On each side of a tracked robot two wheels turn side by side on one fixed 45 mm axle, with 27 mm between their faces, and this piece makes the outer one turn with the inner one. Each wheel face has a 68 mm bearing bore, open for 2 mm before the bearing, and four blind holes for 8 mm steel pins, 4.5 mm deep, on a 92 mm circle. Up to 80 N m passes across, mud gets in, and two pieces a year are wanted.

Four 8 mm pins, pressed through the spacer and standing out 4 mm on each side, carry the torque. Each takes 80 / (4 × 0.046) = 435 N at both ends, in opposite directions and 31 mm apart. That tries to tilt the pin, and presses the plastic at the mouths of its hole with 6 × 435 × 31 / (8 × 27²) = 14 MPa. Acetal is strong enough for that. It is also light, takes up no water to speak of and turns cleanly.

The pin holes are reamed to 7.95 mm so that the pins stay put. A rim 67.8 mm across and 1.5 mm high on each face centres the spacer in the bearing bores without touching the bearings. The 60 mm bore clears the axle by 7.5 mm all round.

The outside is 108 mm, which leaves 4 mm of plastic beyond the pins. Eight 16 mm holes between the pins take out weight.

The model, in CadQuery:

```python
"""Coupling spacer."""

import cadquery as cq

LEAD_IN = 0.5  # chamfer on turned edges
MAIN_X = 192
FLIPPER_X = 299
DRUM_W = 80
DRIVE_PCD = 88
DRIVE_PIN_PCD = 92
DRIVE_PIN_HOLE = 7.95
WHEEL_BEARING = (45, 68, 12)
SPACER_D, SPACER_W = 104, FLIPPER_X - MAIN_X - DRUM_W


def make_coupling_spacer():
    """Between the main wheel and the flipper's root wheel; its four pins drive the one from the other."""
    pilot, half = WHEEL_BEARING[1] - 0.2, SPACER_W / 2
    pilots = cq.Workplane("XY").circle(pilot / 2).extrude(half + 1.5, both=True)
    return (
        cq.Workplane("XY")
        .circle((SPACER_D + 4) / 2)
        .extrude(half, both=True)
        .edges("%CIRCLE")
        .chamfer(LEAD_IN)
        .union(pilots)
        .faces(">Z")
        .workplane()
        .hole(60)
        .faces("<Z or >Z")
        .edges()
        .chamfer(LEAD_IN)
        .faces(">Z")
        .workplane()
        .polarArray(DRIVE_PIN_PCD / 2, 45, 360, 4)
        .hole(DRIVE_PIN_HOLE)
        .faces(">Z")
        .workplane()
        .polarArray(DRIVE_PCD / 2, 22.5, 360, 8)
        .hole(16)  # to lighten it
    )


result = make_coupling_spacer()
```
